- Stub wing of a building-block helicopter, one on the left and one on the right; 40,000 a year, preferably all alike.
- Datum: the front of two cross axles (4.8 mm over the arms, arms 1.8 mm thick) that hang 6.35 mm out of a circuit card's underside. The second is 16 mm behind it.
- The wing is pushed up on both and lies against the card, whose edge is 4 mm outboard of the axles.
- It may reach 41 mm outboard. A battery cover begins 4.8 mm inboard.
- Wheels come within 5.6 mm of the card's underside when the deck is pressed.
- Children pin other blocks to it: holes 4.85 to 4.9 mm, counterbores 6.2 x 0.8 mm, 8 mm pitch.
- The 70 g toy may be lifted by the wing tip.

With 5.6 mm above the wheels, a 4 mm thin beam fits and an 8 mm one does not. I bend it into two legs of five and three modules, joined at their ends by a curved rib, so it looks like a wing and stays light. It reaches 35.8 mm outboard.

Both faces are alike. Turned over, the left wing is the right one, and a single mould serves both.

Lifting at the tip levers the wing about the card's edge: 0.7 x 32 / 4 = 5.6 N pulls on the axles, mostly on the front one. Their cross holes grip one pair of arms by 0.07 mm, and a relief slot lets each hole spring. I estimate 10 N of hold each, to be tested.

It is injection moulded in ABS with a straight pull. Pockets 1.4 mm deep in both faces leave a 1.2 mm web in the legs, and a groove thins the rib. The gate is on the root edge, hidden under the card.

The model, in build123d:

```python
"""Wing. Thin quarter ellipse of 3 x 5 modules, about its corner hole."""

import math
from functools import cache
from build123d import *

PITCH = 8.0
THIN = 4.0
BEAM_R = 3.8
HOLE_D, CORE_DRAFT = 4.85, 0.6  # where two core pins meet; the hole opens to 4.9 at its ends
CBORE_D, CBORE_H, CBORE_CORNER = 6.2, 0.8, 0.15  # the standard's counterbore, for a pin's collar or lip
RING_R = BEAM_R  # boss round a pin hole
AXLE_D, ARM = 4.8, 1.8
AXLE_GRIP = 0.07  # an axle is this much larger than its hole over one pair of arms, where the hole can spring
AXLE_PLAY = 0.1  # over the other pair, and across each arm
SOCKET_R, SOCKET_ARM = (AXLE_D - AXLE_GRIP) / 2, ARM + AXLE_PLAY
CROSS_FILLET = 0.3
AXLE_BOSS_R, RELIEF = 3.1, 4.1  # one slot of an axle hole runs on this far, so that it can spring
WALL, DRAFT = 1.1, 1.0  # walls thick enough to fill in ABS
POCKET_H = 1.4
POCKET_R = 0.25
RIB_W, RIB_WALL = 3.3, 1.05  # the curved rib, and the walls beside its groove
OVAL_TIP_R = 14.0  # the wing's quarter ellipse is two tangent arcs


def turned(*points):
    """A solid of revolution about z from (radius, z) corners."""
    with BuildPart() as solid:
        with BuildSketch(Plane.XZ):
            with BuildLine():
                Polyline(*points, close=True)
            make_face()
        revolve(axis=Axis.Z)
    return solid.part


def drafted(sketch, height):
    """The sketch raised from z = 0, narrowing by the draft."""
    solids = []
    for face in sketch.faces():
        with BuildPart() as prism:
            extrude(face, height, dir=(0, 0, 1))
            draft(prism.faces().filter_by(Axis.Z, reverse=True), Plane.XY, DRAFT)
        solids.append(prism.part.solid())
    return Part(solids)


@cache
def cross(across, arm, root=CROSS_FILLET):
    """The section of a cross axle, or of its hole."""
    with BuildSketch() as section:
        Rectangle(2 * across, arm)
        Rectangle(arm, 2 * across)
        Circle(across / 2, mode=Mode.INTERSECT)
        fillet(section.vertices().sort_by_distance((0, 0, 0))[:4], root)
    return section.sketch


@cache
def axle_hole():
    """It grips the two arms along y by their tips, and is free to spring oval."""
    with BuildSketch() as hole:
        Circle((AXLE_D + AXLE_PLAY) / 2)
        Rectangle(2 * AXLE_D, SOCKET_ARM, mode=Mode.INTERSECT)
        add(cross(2 * SOCKET_R, SOCKET_ARM))
    return hole.sketch


@cache
def pin_hole(length):
    """A pin hole along z, with a counterbore at each end for a collar or a lip."""
    end, land = length / 2, length / 2 - CBORE_H
    mouth = HOLE_D / 2 + land * math.tan(math.radians(CORE_DRAFT))
    floor = CBORE_D / 2 - CBORE_H * math.tan(math.radians(2 * DRAFT))
    half = [(mouth, land), (floor - CBORE_CORNER, land), (floor, land + CBORE_CORNER), (CBORE_D / 2, end), (0, end)]
    return turned(*[(r, -z) for r, z in reversed(half)], (HOLE_D / 2, 0), *half)


def beam_pockets(holes):
    """The recesses between neighbours in a row of holes, each (x, y, radius of its boss)."""
    with BuildSketch() as pockets:
        for (x0, y0, _), (x1, y1, _) in zip(holes, holes[1:]):
            with Locations(((x0 + x1) / 2, (y0 + y1) / 2)):
                Rectangle(PITCH, 2 * (BEAM_R - WALL), rotation=90 * (x0 == x1))
        for x, y, r in holes:
            with Locations((x, y)):
                Circle(r, mode=Mode.SUBTRACT)
        fillet(pockets.vertices(), POCKET_R)
    return pockets.sketch


def thin_beam(outline, pockets, pin_holes, axle_holes, window=None):
    """A half-thick beam, alike on both faces. axle_holes: x, y and the way that the relief slot runs."""
    with BuildPart() as beam:
        add(drafted(outline, THIN / 2))
        mirror(about=Plane.XY, mode=Mode.REPLACE)
        with Locations((0, 0, -THIN / 2)):
            if window:
                add(drafted(window, THIN / 2), mode=Mode.SUBTRACT)
            for pocket in pockets:
                add(drafted(pocket, POCKET_H), mode=Mode.SUBTRACT)
        mirror(about=Plane.XY)
        with Locations(*pin_holes):
            add(pin_hole(THIN), mode=Mode.SUBTRACT)
        with BuildSketch():
            with Locations(*[Location((x, y), way) for x, y, way in axle_holes]):
                add(axle_hole())
                Rectangle(RELIEF, SOCKET_ARM, align=(Align.MIN, Align.CENTER))
        extrude(amount=THIN, both=True, mode=Mode.SUBTRACT)
    return beam.part


def quadrant(long, short, inset):
    """A quarter circle or quarter oval round the two end holes of a bent beam, set in from its edge."""
    a, b = long + BEAM_R - inset, short + BEAM_R - inset
    with BuildSketch() as area:
        with BuildLine():
            if long == short:
                CenterArc((0, 0), a, 0, 90)
            else:
                tip = OVAL_TIP_R - inset
                back = ((a - tip) ** 2 + b ** 2 - tip ** 2) / (2 * (b - tip))
                meet = math.degrees(math.atan2(back - b, a - tip))
                CenterArc((a - tip, 0), tip, 0, meet)
                CenterArc((0, b - back), back, meet, 90 - meet)
            Polyline((0, b), (0, 0), (a, 0))
        make_face()
    return area.sketch


def bent_beam(modules):
    """Two legs at a right angle, the long one along x, with a grooved rib between their ends."""
    long, short = modules * PITCH, 2 * PITCH
    past_legs = (Align.MIN, Align.MIN)
    with BuildSketch() as outline:
        add(quadrant(long, short, 0))
        with Locations((long / 2, 0)):
            SlotCenterToCenter(long, 2 * BEAM_R)
        with Locations((0, short / 2)):
            SlotCenterToCenter(short, 2 * BEAM_R, rotation=90)
    with BuildSketch() as window:
        add(quadrant(long, short, RIB_W))
        with Locations((BEAM_R, BEAM_R)):
            Rectangle(long, short, align=past_legs, mode=Mode.INTERSECT)
        fillet(window.vertices().filter_by(lambda v: min(v.X, v.Y) < BEAM_R + 0.01), POCKET_R)
    with BuildSketch() as groove:
        add(quadrant(long, short, RIB_WALL))
        add(quadrant(long, short, RIB_W - RIB_WALL), mode=Mode.SUBTRACT)
        with Locations((BEAM_R, BEAM_R)):
            Rectangle(long, short, align=past_legs, mode=Mode.INTERSECT)
    long_pins = [(k * PITCH, 0) for k in range(1, modules)]
    long_leg = beam_pockets([(0, 0, RING_R), *[(x, y, RING_R) for x, y in long_pins], (long, 0, AXLE_BOSS_R)])
    short_leg = beam_pockets([(0, 0, RING_R), (0, PITCH, RING_R), (0, short, AXLE_BOSS_R)])
    return outline.sketch, [long_leg, short_leg, groove.sketch], [*long_pins, (0, PITCH)], window.sketch


outline, pockets, pin_holes, window = bent_beam(4)

result = thin_beam(outline, pockets, pin_holes, [(0, 0, 0), (4 * PITCH, 0, 180), (0, 2 * PITCH, -90)], window)
```
